Inside a 15 kV elbow, air is trapped round the cable lug and the contact probe. Your part surrounds them, keeps that air free of any field, and locks the elbow on its bushing. Cable axis (−x) and bushing axis (+y) cross at the origin; sizes are in mm.

The lug is 16 across, from x 9 to −70, with cable insulation of 15.9 to 18.7 beyond. The probe is 12.7 across above the lug; its threaded stud, 9.5 across with a thinner plain tip, ends at y −12.25. The bushing's nose starts at y 21: bead 33.5 × 4.5, groove 29 × 6.5, then a taper reaching 42.5 at y 107, 3.5° a side.

The earthed shell is 46.6 across at y −22.5, 58 at y 97, and 41 along the cable. Leave at least 6 of insulation, which bonds to you. Force on and off: 220 to 890 N. 200,000 a year.

To remove the field from the air, the part must touch the lug and share its voltage. To lock, it must stretch. Semiconductive EPDM does both, injected over two cores.

The cable arm is 24 mm outside with a 15 mm bore, so it presses on the 16 mm lug. It runs to x = −92, 22 mm past the lug, and covers the air at the crimp. The head widens to 40 mm at y = 44. That leaves 6.4 mm to the shell at the tightest place, and the ends are rounded to spread the field.

The locking ring is 28 mm across. It stretches 20% over the bead and falls into the groove, where a square flank holds and a sloped side eases entry. Its crest is flat for about 1.5 mm between rounded edges. The same stretch lets the ring strip off its core. Probe and stud have 0.5 mm of play a side.

CAD program (CadQuery, mm):

```python
"""Insert."""

from math import radians, tan
import cadquery as cq

CROTCH_R = 2
SCREEN_X = -166
BUSHING_L, BUSHING_D, BUSHING_TAPER, BUSHING_SHOULDER = 86, 42.5, 3.5, 66  # BUSHING_D is at the taper's foot
BEAD_D, BEAD_L, GROOVE_D, GROOVE_W = 33.5, 4.5, 29, 6.5  # its nose
TAPER_SQUEEZE, LATCH_SQUEEZE = 0.75, 0.5  # a side: on the taper, and on nose and shoulder
CUFF_Y = 119
SHOULDER_Y = 107
FLOOR_Y, MOUTH_R, SKIRT_R = SHOULDER_Y - BUSHING_L, BUSHING_D / 2 - TAPER_SQUEEZE, BUSHING_SHOULDER / 2 - LATCH_SQUEEZE
CABLE_R = 7.5  # stretches over the lug, and over cable insulation of 15.9 to 18.7
INSERT_R, INSERT_X, INSERT_BACK, INSERT_HEAD, INSERT_Y, INSERT_RIM = 12, -92, -15.5, 16, 44, 20
RING_LAND, PROBE_PLAY = 3, 0.5  # crest of the locking ring, and room round the probe
LUG_END = 9
LUG_NOSE = 2.5
SEAT_Y = 4.75
PROBE_R = 6.35
THREAD_D = 9.525
STUD_L = 12.5
PILOT_L = 4.5
PILOT_Y = SEAT_Y - STUD_L - PILOT_L


def spun(axis, *rows):
    """A half section turned about X or Y. Rows are (along, radius), or (along, radius, corner radius)."""
    corners = [(row[0], row[1]) if axis == "X" else (row[1], row[0]) for row in rows]
    half = cq.Sketch().polygon([*corners, corners[0]])
    for (x, y), row in zip(corners, rows):
        if len(row) == 3:
            half = half.reset().vertices(cq.selectors.NearestToPointSelector((x, y, 0))).fillet(row[2])
    axis_end = (1, 0, 0) if axis == "X" else (0, 1, 0)
    return cq.Workplane("XY").placeSketch(half.reset()).revolve(360, (0, 0, 0), axis_end)


def socket_r(y):
    return MOUTH_R - (SHOULDER_Y - y) * tan(radians(BUSHING_TAPER))


def insert_body():
    """Two bodies, blended where they meet."""
    trunk = spun("Y", (INSERT_BACK, 0), (INSERT_BACK, INSERT_HEAD, 4), (FLOOR_Y, INSERT_RIM - 1), (INSERT_Y, INSERT_RIM, 2.5), (INSERT_Y, 0))
    branch = spun("X", (0, 0), (0, INSERT_R), (INSERT_X, INSERT_R, 4), (INSERT_X, 0))
    reach = INSERT_R + 1
    crotch = cq.selectors.BoxSelector((-INSERT_RIM - 2, -reach, -reach), (-INSERT_R + 2, reach, reach), boundingbox=True)
    return trunk.union(branch).edges(crotch).fillet(CROTCH_R)


def bushing_room():
    """Pocket for the pilot, probe passage, locking ring with its square holding flank, taper and cuff."""
    bottom, pocket, passage = PILOT_Y - PROBE_PLAY, THREAD_D / 2 + PROBE_PLAY, PROBE_R + PROBE_PLAY
    bead, ring, flank = BEAD_D / 2 - LATCH_SQUEEZE, GROOVE_D / 2 - LATCH_SQUEEZE, FLOOR_Y + BEAD_L
    return spun("Y", (bottom, 0), (bottom, pocket, 1), (0, pocket), (0, passage), (FLOOR_Y, passage, 1),
                (FLOOR_Y, bead, 1.5), (flank, bead, 1), (flank, ring, 1), (flank + RING_LAND, ring, 2), (flank + GROOVE_W, socket_r(flank + GROOVE_W)),
                (SHOULDER_Y, MOUTH_R, 2), (SHOULDER_Y, SKIRT_R, 1.5), (CUFF_Y - 1.5, SKIRT_R), (CUFF_Y, SKIRT_R + 1), (CUFF_Y, 0))


def cable_room():
    return spun("X", (LUG_END, 0), (LUG_END, CABLE_R, LUG_NOSE), (SCREEN_X, CABLE_R), (SCREEN_X, 0))


def make_insert():
    return insert_body().cut(bushing_room()).cut(cable_room())


result = make_insert()
```
